Battery packs in an underwater glider rest on the bore of its hull tube. These are the feet they rest on.

- Each foot sits on an M4 stud that runs parallel to the hull, 94.3 mm from its axis.
- The hull's bore is 203 mm, anodised, and may be 1 mm out of round. The fitter must be able to take that up, so that every foot touches.
- A lock nut, 7 mm across flats, holds the foot against the pack's end plate. Stud and nut leave 5 mm for the foot's thickness.
- The worst-loaded feet carry a 9.2 kg pack, four of them sharing, each 47° from the keel.
- That pack slides 50 mm along the hull at 3 mm/s, dry, thousands of times.
- Two packs use six feet, so 300 are needed a year.

The stud's axis is 101.5 − 94.3 = 7.2 mm from the bore, and that distance varies with the tube. An eccentric disc solves this without shims: the fitter turns it until it touches, then tightens the nut.

The disc is 14.3 mm across with its 4.1 mm hole 1 mm off centre. Its edge can stand anywhere from 6.15 to 8.15 mm from the stud, about 1 mm either way.

Each foot bears 9.2 × 9.81 ÷ (4 × cos 47°) = 33 N. Acetal slides on anodised aluminium at that load without grease, and it won't scratch the bore.

It is 4 mm thick, within the 5 mm allowed. Both rims have a 1 mm chamfer, so the foot rides over small steps instead of digging in. It is turned from rod and parted off, and a simple jig sets the hole's offset.

CAD program (build123d, mm):

```python
"""Skid."""

import math
from itertools import chain
from typing import NamedTuple
from build123d import *

class Arc(NamedTuple):
    """A point of a profile, reached on an arc that turns left if the radius is positive."""
    r: float
    z: float
    radius: float


class Bore(NamedTuple):
    """A hole from its mouth. kind: drill, flat (flat-bottomed), ream or tap; a blind hole's depth is that of its fit or thread; sink: across its countersink."""
    at: tuple
    way: tuple
    d: float
    depth: float
    kind: str = "drill"
    through: bool = False
    fine: float = 0
    sink: float = 0

    @property
    def pitch(self):
        return self.fine or COARSE[self.d]

    @property
    def pilot(self):
        """Diameter and depth of the drill that goes before a tap or a reamer."""
        d, beyond = (round(self.d - self.pitch, 2), 2 * self.pitch) if self.kind == "tap" else (round(self.d - (0.15 if self.d <= 13 else 0.25), 2), 1)
        return d, self.depth + (0 if self.through else beyond)


def holes(points, z, way, d, depth, kind="drill", through=False, fine=0, sink=0):
    """Like holes along z, with their mouths at that height."""
    return [Bore((x, y, z), (0, 0, way), d, depth, kind, through, fine, sink) for x, y in points]


DOWN = -1
COARSE = {2.5: 0.45, 3: 0.5, 4: 0.7, 5: 0.8, 6: 1, 8: 1.25}  # ISO 261 pitches
SKID_D, SKID_T, SKID_THROW = 14.3, 4, 1  # eccentrics on the two lowest studs, turned until they carry the pack on the hull's bore
SKID = [(0, 0), (SKID_D / 2, 0, 1), (SKID_D / 2, SKID_T, 1), (0, SKID_T)]
SKID_HOLE = holes([(SKID_THROW, 0)], SKID_T, DOWN, 4.1, SKID_T, through=True)
HIGH = (Align.CENTER, Align.CENTER, Align.MAX)


def corners(profile):
    """A closed profile with its chamfers drawn out: a third number on a point is a chamfer."""
    points = []
    for before, point, after in zip(profile[-1:] + profile, profile, profile[1:] + profile[:1]):
        if isinstance(point, Arc) or len(point) == 2:
            points.append(point)
            continue
        for other in (before, after):
            share = point[2] / math.dist(point[:2], other[:2])
            points.append((point[0] + (other[0] - point[0]) * share, point[1] + (other[1] - point[1]) * share))
    return points


def half_section(profile):
    """The sketch of a turned piece, from its points (r, z)."""
    points = corners(profile)
    with BuildSketch(Plane.XZ) as sketch:
        with BuildLine():
            for start, end in zip(points[-1:] + points, points):
                if isinstance(end, Arc):
                    RadiusArc(start[:2], end[:2], -end.radius)
                else:
                    Line(start[:2], end)
        make_face()
    return sketch.sketch


def seats(*patterns):
    """A place at the mouth of each hole, with z pointing out of it."""
    return [Location(Plane(hole.at, z_dir=-Vector(hole.way))) for hole in chain(*patterns)]


def drill(*patterns):
    """Cuts holes into the part that is being built."""
    for hole in chain(*patterns):
        with Locations(*seats([hole])):
            Cylinder(hole.d / 2, hole.depth, align=HIGH, mode=Mode.SUBTRACT)
            if hole.kind in ("tap", "ream") and not hole.through:
                Cylinder(hole.pilot[0] / 2, hole.pilot[1], align=HIGH, mode=Mode.SUBTRACT)
            if hole.sink:
                Cone(0, hole.sink / 2, hole.sink / 2, align=HIGH, mode=Mode.SUBTRACT)


def cut_grooves(grooves):
    """Grooves round z, each by its middle, root radius and width."""
    for z, root, width in grooves:
        revolve(half_section([(root, z - width / 2), (root + 8, z - width / 2), (root + 8, z + width / 2), (root, z + width / 2)]), Axis.Z, mode=Mode.SUBTRACT)


def turned(profile, *patterns, grooves=()):
    """A turned piece with its grooves and holes."""
    with BuildPart() as piece:
        revolve(half_section(profile), Axis.Z)
        cut_grooves(grooves)
        drill(*patterns)
    return piece.part


result = turned(SKID, SKID_HOLE)
```
